A folding propeller has two blades that pivot between a hub above and this plate below. The plate supports the lower ends of both pivots.

Measured from the rotor's axis, the pivots are at x = ±20 mm. Each has a steel spacer, 5 mm outside, which stands on the plate and is clamped by an M3 cap screw from below. A 9 mm wave washer round the spacer also bears on the plate.

Two more M3 cap screws, with 5.5 mm heads, hold the hub to the motor at x = ±7. They must go in and come out from below with the propeller fully assembled.

At 4,300 rpm each blade pulls outward with 0.83 kN, and up to half of that reaches the plate. Keep within 10 mm either side of the pivot line so the blades can fold. It works outdoors in rain. Make 40,000 a year.

The plate is a flat tie between two pivots, so at 40,000 a year it is pierced and blanked from strip in one stroke. Aluminium 5052-H32 blanks cleanly and stands rain without paint.

The outline is 58 x 18 mm with 8.5 mm corners, which leaves metal all round each pivot and a full seat for the 9 mm washer. The pivot holes are 3.1 mm, close on the M3 screws.

Two windows, 11 x 10 mm, lie over the hub screws. Head and key pass through them, so the propeller can be fitted and removed as one unit. They also set the weakest section: 8 mm of width remains, 2 mm thick. Half the blade's pull gives 415 / 16 = 26 MPa, which is low for this alloy. Their 2 mm corners avoid sharp notches.

CAD program (OpenSCAD, mm):

```openscad
// Hub plate.

$fn = 96;

HUB_R = 9;
PIVOT_X = 20;
PLATE_HOLE = 3.1;
PLATE_T = 2;

WINDOW = [11, 10];
WINDOW_X = 7.5;
WINDOW_R = 2;

eps = 0.01;

// A centred rectangle with corners of radius r.
module rounded(size, r) {
    offset(r) square([size[0] - 2 * r, size[1] - 2 * r], center = true);
}

module hub_plate() {
    difference() {
        linear_extrude(PLATE_T)
            rounded([2 * (PIVOT_X + HUB_R), 2 * HUB_R], HUB_R - 0.5);

        for (s = [1, -1]) {
            translate([s * WINDOW_X, 0, -eps])
                linear_extrude(PLATE_T + 2 * eps)
                    rounded(WINDOW, WINDOW_R);

            translate([s * PIVOT_X, 0, -eps])
                cylinder(d = PLATE_HOLE, h = PLATE_T + 2 * eps);
        }
    }
}

hub_plate();
```
